When a telescopic boom is loaded, the tail of each inner section presses up against the lid of the section around it, and two sliding pads on the inner lid must carry that. The lids lie 13 mm apart, and a shim picked from a set of 0.3 to 3 mm, nominally about 1.5 mm, goes under each pad to set the running play to 0.6 mm; the inner lid, 4.8 mm thick at its thinnest, has two reamed 12 mm holes for the pad, 80 mm apart along the boom and 19 mm in from the section's side. Under the thinnest lids a welded cross beam closes the rear hole. A pair takes up to about 80 kN and slides 1,700 mm, greased, with rain and dust about, and 1,800 pads are made a year.

Acetal slides well on greased painted steel and can be milled with its own fixings, so nothing metal stands near the running face. The pad measures 120 × 30 mm. Half of 80 kN on that area is 11 MPa, well within what the plastic bears.

Its height follows from the gap: 13 − 0.6 − 1.5 leaves 10.9 mm.

Two pegs on the back go through the shim into the lid. They are 12.09 mm in diameter, a light press in the reamed holes. The thinnest shim sets their length: they stand 4.7 mm off the back, so over 0.3 mm they reach 4.4 mm into the lid and end over 0.3 mm short of the cross beam, which leaves room for plate rolled a little thin. Pegs that reached 4.4 mm over the 1.5 mm shim would reach 5.6 mm over this one, strike the beam and hold the pad almost 0.9 mm off its seat. Over the thickest shim, 3 mm, 1.7 mm of peg is still in the lid, more than the 0.6 mm running play, so the pad can't climb out. The press only holds the pad during assembly; afterwards the outer lid keeps it in.

Outline and pegs are milled from the back, then the pad is turned over for the sliding face. The corners of the outline have a 6 mm radius.

The model, in build123d:

```python
"""Top slipper. Its sliding face lies on z = 0, and two pegs stand on its back."""

from build123d import *

T1 = 1.52
TOP_GAP = 13
PAD_PLAY = 0.6
SLIPPER_L = 120
SLIPPER_W = 30
SLIPPER_PEGS = 80
PEG_D, PEG_L, PEG_OVER = 12, 3.2, 0.09  # pressed into reamed holes, and within the lid over the thinnest shim too; the next section out keeps the pads in


def grid_of(pitches, at=(0, 0), counts=(2, 2)):
    return [(at[0] + (i - (counts[0] - 1) / 2) * pitches[0], at[1] + (j - (counts[1] - 1) / 2) * pitches[1])
            for i in range(counts[0]) for j in range(counts[1])]


def pair_x(pitch, at=(0, 0)):
    return grid_of((pitch, 0), at, (2, 1))


with BuildPart() as slipper:
    with BuildSketch():
        RectangleRounded(SLIPPER_L, SLIPPER_W, 6)
    extrude(amount=TOP_GAP - PAD_PLAY - T1)
    with BuildSketch(Plane.XY.offset(TOP_GAP - PAD_PLAY - T1)):
        with Locations(*pair_x(SLIPPER_PEGS)):
            Circle((PEG_D + PEG_OVER) / 2)
    extrude(amount=T1 + PEG_L)

result = slipper.part
```
